- A clear window in the lid of a vacuum load lock, through which the operator sees the wafers. 40 a year.
- Datum: the middle of its seat in the lid.
- Seat: a pocket of 330 x 262 mm with 10 mm corners, round an opening of 290 x 222 mm.
- Seal: a 6 mm O-ring in the seat's own groove, laid 306 x 238 mm with corners of 48 mm. It needs a flat face.
- On top lies a metal frame with the same opening, drawn down by four M6 screws at ±150 and ±116 mm, outside the seal. There is room for 29 mm under the frame.
- Load: the full atmosphere from above, at each loading; about 7 kN within the seal.
- Room air outside, vacuum inside, no plasma. Allow for 30 K of warming.

The atmosphere sets the thickness. Within the seal the window is a plate of 306 x 238 mm, for which the bending factor is about 0.41. At 20 mm the stress is 0.41 x 0.101 x (238/20)² = 5.9 MPa, and the middle sags by about 1 mm. At 12 mm it would be 16 MPa, too much for acrylic that is loaded again and again.

I choose cast acrylic because it is clear and can be drilled for the screws. The outline of 328 x 260 mm and the holes are milled and drilled, which stresses the edge less than a laser would.

Acrylic grows by some 0.7 mm over its length in 30 K. The window therefore has 1 mm of play all round in its pocket, and the M6 screws pass through 8 mm holes. Both faces stay plain: the groove is in the lid, and the holes lie outside the seal.

The part in CadQuery (millimetres):

```python
"""Lock window."""

import cadquery as cq

WINDOW = (165, 131)
WINDOW_T = 20
WINDOW_SCREW_D = 6
WINDOW_SCREW_SPOTS = (150, 116)

window = (
    cq.Workplane("XY")
    .rect(2 * (WINDOW[0] - 1), 2 * (WINDOW[1] - 1))
    .extrude(WINDOW_T)
    .edges("|Z")
    .fillet(10)
)
window = (
    window.faces(">Z")
    .workplane(origin=(0, 0, WINDOW_T))
    .rarray(2 * WINDOW_SCREW_SPOTS[0], 2 * WINDOW_SCREW_SPOTS[1], 2, 2)
    .hole(WINDOW_SCREW_D + 2)
)

result = window
```
